Needed: the turning floor of a small pan and tilt head, 3,000 a year. A servo horn drives it from below, and the frame that holds a solar panel stands on it. Measure from the turning axis, x across the head.

- The horn has two arms along x, with 1.3 mm holes at x = ±10 mm for 2 mm self-tapping screws. Its centre screw has a head 3.8 mm across and 1.7 mm high, and is driven from above after this part is on the horn.
- Two upright plates, 3 mm thick, are centred at x = ±23.5 mm. Each has a tenon 14 mm wide and 3 mm long.
- Two cross rails, 3 mm thick, are centred at y = ±8.5 mm, with tenons 8 mm wide and 3 mm long.
- Stall torque is 176 N mm; the weight carried is about 80 g.
- A circuit board stands 48 mm from the axis, and the panel's edge can swing down to 7 mm above the horn's top face.

Tenons 3 mm long call for a 3 mm sheet, so that they end flush above the horn. Plywood takes glue well, and one laser program cuts the outline and every opening.

Mortises are 0.25 mm larger than the tenons each way, for glue and a slightly thick sheet. The horn screws pass through 2.2 mm holes. At stall each carries 176 / 20 = 8.8 N, little for the wood.

The centre hole is 6.5 mm. The horn's centre screw goes through it, and the 1.7 mm head then sits below the top face.

The plate measures 64 x 54 mm, which leaves 6.9 mm of wood outside the upright mortises. Corners of 20 mm radius bring its farthest point to 34 mm from the axis, so it turns 14 mm clear of the circuit board.

CAD program (OpenSCAD, mm):

```openscad
// Turntable.

$fn = 96;

T = 3;
PLAY = 0.25;
M2_HOLE = 2.2;
TABLE_L = 64;
TABLE_W = 54;
TABLE_R = 20;
UPRIGHT_GAP = 44;
UPRIGHT_TENON = 14;
RAIL_Y = 8.5;
RAIL_TENON = 8;
BUSH_D = 6;
RUN = 0.5;
HORN_PITCH = 20;
SIDES = [-1, 1];

// Centre hole, which clears the horn's centre screw, and holes for the two screws into its arms.
module horn_seat() {
    circle(d = BUSH_D + RUN);
    for (i = SIDES)
        translate([i * HORN_PITCH / 2, 0])
            circle(d = M2_HOLE);
}

module table() {
    offset(r = TABLE_R)
        square([TABLE_L - 2 * TABLE_R, TABLE_W - 2 * TABLE_R], center = true);
}

module mortises() {
    for (i = SIDES)
        translate([i * (UPRIGHT_GAP + T) / 2, 0])
            square([T + PLAY, UPRIGHT_TENON + PLAY], center = true);
}

module rail_mortises() {
    for (i = SIDES)
        translate([0, i * RAIL_Y])
            square([RAIL_TENON + PLAY, T + PLAY], center = true);
}

linear_extrude(height = T)
    difference() {
        table();
        horn_seat();
        mortises();
        rail_mortises();
    }
```
